Motor controllers on a cargo drone are clamped to the sides of the arm, and their leads come sideways out of the arm through an opening in the controller's metal lid. Something has to close that opening round the leads.
- Opening: 26 × 20 mm with rounded corners, in a flat face.
- Leads, from the opening's centre: two of 6 mm at ±5 mm along the short side, and two of 3.5 mm at ±8.5 mm along the long side.
- A cable socket, 24 mm along the opening's long side and 26 mm along its short side, is bonded on top, in the middle. It must give a little sideways, so that the controller's rigid plug finds it as the housing goes on.
- Water jets, dust and warmth from the electronics.
- Fitted by hand, without screws; 24,000 a year.

Sealing the leads and letting the socket move are both jobs for soft rubber, so one flat pad does them. EPDM stands weather and warmth. As a flat shape it is cut from 3 mm sheet on a steel-rule die, which needs no mould.

The pad is 36 × 30 mm with 10 mm corners, so it overlaps the opening by 5 mm on every side. That rim is bonded to the lid. The holes are 0.3 mm smaller than their leads, 5.7 and 3.2 mm, so the rubber grips each one. At least 4.3 mm of rubber stays between neighbouring holes, enough to keep them from tearing into each other as the leads are pulled through.

The socket sits on the pad alone and touches no metal, so it can shift as the plug enters.

CAD program (FreeCAD, mm):

```python
"""Inlet seal."""

import FreeCAD as App
import Part
from FreeCAD import Vector

POWER_D = 6
SIGNAL_D = 3.5
INLET_SEAL = (36, 30, 3)
RUBBER_PRESS = 0.3
POWER_PAIR = (4.5, 5)
INLET_SIGNAL = 8.5
BOTH = (1, -1)


def pair(x, y):
    return [(x, y), (-x, y)]


ESC_POLES = [(0, s * POWER_PAIR[1]) for s in BOTH]


def lead_holes(power, signal, height):
    """Holes in rubber, a little under the size of their leads."""
    holes = []
    for spots, d in ((power, POWER_D), (signal, SIGNAL_D)):
        for x, y in spots:
            holes.append(Part.makeCylinder((d - RUBBER_PRESS) / 2, height + 2, Vector(x, y, -1)))
    return holes


def make_inlet_seal():
    """Shuts a controller's inlet round its four leads."""
    length, width, height = INLET_SEAL
    seal = Part.makeBox(length, width, height, Vector(-length / 2, -width / 2, 0))
    corners = [e for e in seal.Edges if e.BoundBox.ZLength > height / 2]
    seal = seal.makeFillet(10, corners)
    return seal.cut(lead_holes(ESC_POLES, pair(INLET_SIGNAL, 0), height))


result = make_inlet_seal()
Part.show(result)
```
